- Encloses motor, brake and encoder on the inboard side of a robot's driven wheel. Datum: the leg's inboard face, on the axle; depth runs inboard, mm.
- Leg: a round eye, 118 across. The leads leave by a channel in its inboard face, 22 wide and 12 deep, which runs up from the eye's bore; under this part's rim a cable clamp dams it.
- Four M4 screws on a 106 circle, at 45° to the vertical, go through this part and the 20 mm leg into the drive housing's flange, whose far face is 27 outboard of the datum. They also hold that housing to the leg, against up to 21.6 N m in a side skid.
- Inside: an end plate 83 across to depth 4, a brake 56 across to depth 29, and an encoder board whose screw heads reach depth 37.3.
- The steering axis is vertical, 61 outboard of the datum. As the leg turns, the nearest obstacle stands 144 from that axis.
- Splashes, mud and stones. Each robot has four: 240 a year.

The same four screws close the drum and hold the wheel's drive, so the cap is part of a loaded joint. Plastic would creep under the heads and let them loosen. I use 6061, turned outside, hollowed on the mill and anodised.

The cap is 41 mm deep with a 2.5 mm end wall, which leaves 1.2 mm beyond the encoder's screw heads. As the leg steers, its outer edge sweeps 116 mm from the steering axis, 28 mm short of the obstacle.

It is 118 mm across at the leg, to match the eye, and steps down to 110 mm. The room inside is 104 mm, except at the screws. There four 12 mm lobes are left standing, so each screw clamps on solid metal.

The heads sit 23 mm deep in 8 mm counterbores. From there M4 × 45 screws reach right through the flange, and 18 mm of cap is clamped with the leg.

Metal on metal won't keep splashes out, so the cap goes on with a thin, unbroken bead of silicone, laid on the leg's face. I use a neutral-cure one, which gives off no acid to attack the encoder. The bead passes inside all four screw holes, where the lobes leave 3.75 mm of land, and along the lower edge of the clamp's dam, of which the rim covers only 2.5 mm in the middle and 1.5 mm at the ends. The screws are tightened while it is wet, so that metal still meets metal in the loaded joint.

The dam also has a gap of 0.2 mm down each side, too deep for this bead to fill. I ask the clamp's designer to have the dam bedded in the same silicone.

The model, in build123d:

```python
"""Drum cap. z runs outboard along the axle from the steering axis, so the leg's inboard face, the brief's datum, lies at z = -61; y is up."""

import math
from build123d import *

def ring(pcd, count, start=0):
    return [(pcd / 2 * math.cos(a), pcd / 2 * math.sin(a)) for a in (math.radians(start + k * 360 / count) for k in range(count))]


CLEAR = {2.5: 2.9, 3: 3.4, 4: 4.5, 5: 5.5, 6: 6.6}
EDGE = 0.4
DRUM_END = -102
DRUM_STEP = -88
DRUM_SEAT = -79
LEG_IN = -61
DRUM_D, EYE_D, DRUM_WALL, DRUM_ROOM, DRUM_LOBE = 110, 118, 2.5, 104, 12
DRUM_SCREWS = ring(106, 4, 45)
DOWN = (Align.CENTER, Align.CENTER, Align.MAX)


def outline(points):
    """A face through corners (x, y) or (x, y, radius)."""
    corners, runs = [Vector(*p[:2]) for p in points], []
    for k, p in enumerate(points):
        here = corners[k]
        back, ahead = ((corners[j % len(points)] - here).normalized() for j in (k - 1, k + 1))
        half = math.radians(back.get_angle(ahead)) / 2
        if len(p) > 2 and p[2]:
            cut = p[2] / math.tan(half)
            runs.append([here + back * cut, here + (back + ahead).normalized() * p[2] * (1 / math.sin(half) - 1), here + ahead * cut])
        else:
            runs.append([here])
    edges = []
    for run, following in zip(runs, runs[1:] + runs[:1]):
        edges += [Edge.make_three_point_arc(*run)] if len(run) == 3 else []
        edges.append(Edge.make_line(run[-1], following[0]))
    face = Face(Wire(edges))
    return face if face.normal_at().Z > 0 else -face


def turned(start, outside, inside=(), edge=EDGE):
    """The half section of a turned piece from (diameter, end) steps outside and inside, with a lead-in on each outer edge."""
    def steps(sizes):
        return [p for (d, end), begin in zip(sizes, [start, *[z for _, z in sizes]]) for p in ((d / 2, begin), (d / 2, end))]
    corners, out = [Vector(p) for p in steps(outside) + steps(inside or [(0, outside[-1][1])])[::-1]], []
    for k, here in enumerate(corners):
        back, ahead = corners[k - 1] - here, corners[(k + 1) % len(corners)] - here
        size = min(edge, 0.4 * back.length, 0.4 * ahead.length)
        convex = size and ahead.cross(back).Z > 0 and here.X > 0
        out += [here + back.normalized() * size, here + ahead.normalized() * size] if convex else [here]
    return Plane.XZ * outline([(p.X, p.Y) for p in out])


def up(points, z):
    return [Pos(x, y, z) * Rot(180, 0, 0) for x, y in points]


def drill(places, d, depth):
    with Locations(*places):
        Cylinder(d / 2, depth, align=DOWN, mode=Mode.SUBTRACT)


# Fitted on a thin, unbroken bead of neutral-cure silicone, inside the screw holes and along the lower edge of the clamp's dam
with BuildPart() as cap:
    revolve(turned(DRUM_END, [(DRUM_D, DRUM_STEP), (EYE_D, LEG_IN)], edge=1.5), Axis.Z)
    with BuildSketch(Plane.XY.offset(LEG_IN)) as room:
        Circle(DRUM_ROOM / 2)
        with Locations(*DRUM_SCREWS):
            Circle(DRUM_LOBE / 2, mode=Mode.SUBTRACT)
        fillet([v for v in room.vertices() if abs(v.Y) > 1 and math.hypot(v.X, v.Y) > DRUM_ROOM / 2 - 0.01], 7)
    extrude(amount=DRUM_END + DRUM_WALL - LEG_IN, mode=Mode.SUBTRACT)
    drill(up(DRUM_SCREWS, DRUM_END), 8, DRUM_SEAT - DRUM_END)
    drill(up(DRUM_SCREWS, DRUM_SEAT), CLEAR[4], LEG_IN - DRUM_SEAT)

result = cap.part
```
